- A removable cover over the service opening in a robot's upper arm, behind which the cable harness turns a corner.
- Opening: 160 mm diameter in a machined round face of 196 mm. Its centre is the datum.
- Four M5 threads, 9 mm deep, on a 178 mm circle, the first at 45°.
- The cables shift as the arm moves and may press lightly outward, so they need some room behind the cover.
- It carries no other load, but gets knocks and stray spatter, at 5 to 40 °C.
- It comes off for every harness check.
- Volume: 20 a year.

Twenty covers a year don't pay for a mould, so the lid is printed. ASA is tough enough for knocks and needs no paint.

It is a shallow dish, 196 mm across to match the machined face and 16 mm high. The inside is hollowed to leave a 3 mm top, which gives the cables 13 mm of extra room. The hollow is 152 mm wide at the face, so a solid rim stays all round for the screws.

The rim is 3 mm high at its edge and then slopes at 45°, so nothing catches on it. Four counterbores seat the M5 heads and leave 4 mm of plastic under each. A 12 mm screw then reaches 8 mm into its thread.

It prints with the outer face on the bed. That face comes out smooth.

The model, in build123d:

```python
"""Shoulder lid."""

import math
from build123d import *

CLEAR = {3: 3.4, 4: 4.5, 5: 5.5, 6: 6.6, 8: 9, 10: 11, 12: 13.5, 16: 17.5, 20: 22}
SUNK = {3: 6.5, 4: 8.5, 5: 9.5, 6: 11, 8: 15, 10: 17.5, 12: 19.5, 16: 25}


def ring(d, count, start=0.0):
    return [(d / 2 * math.cos(a), d / 2 * math.sin(a)) for a in (math.radians(start + 360 * k / count) for k in range(count))]


LID_H = (16, 9)
LID_WALL = 3
UPPER_PORTS, UPPER_COVERS = (160, 124), (196, 154)
DOWN = (Align.CENTER, Align.CENTER, Align.MAX)


def level(z):
    return Plane.XY.offset(z)


def bore(plane, points, d, depth):
    with Locations(plane), Locations(*points):
        Cylinder(d / 2, depth, align=DOWN, mode=Mode.SUBTRACT)


def sunk(plane, points, size, depth, sink):
    bore(plane, points, CLEAR[size], depth)
    bore(plane, points, SUNK[size], sink)


def outline(points, radius=0):
    with BuildSketch() as sketch:
        area = sum(a[0] * b[1] - b[0] * a[1] for a, b in zip(points, [*points[1:], points[0]]))
        Polygon(*(points if area > 0 else points[::-1]), align=None)
        if radius:
            fillet(sketch.vertices(), radius)
    return sketch.sketch


def turned(profile, mode=Mode.ADD):
    """Revolves (radius, z) points about z."""
    revolve(Plane.XZ * outline(profile), Axis.Z, mode=mode)


def lid_screws(port, cover):
    return ring((port + cover) / 2, 4, 45)


port = UPPER_PORTS[0]
cover = UPPER_COVERS[0]
height = LID_H[0]

with BuildPart() as part:
    turned([(0, 0), (cover / 2, 0), (cover / 2, 3), (cover / 2 - height + 3, height), (0, height)])
    turned([(0, 0), (port / 2 - 4, 0), (port / 2 - 8, height - LID_WALL), (0, height - LID_WALL)], Mode.SUBTRACT)
    sunk(level(height), lid_screws(port, cover), 5, height, height - 4)

result = part.part
```
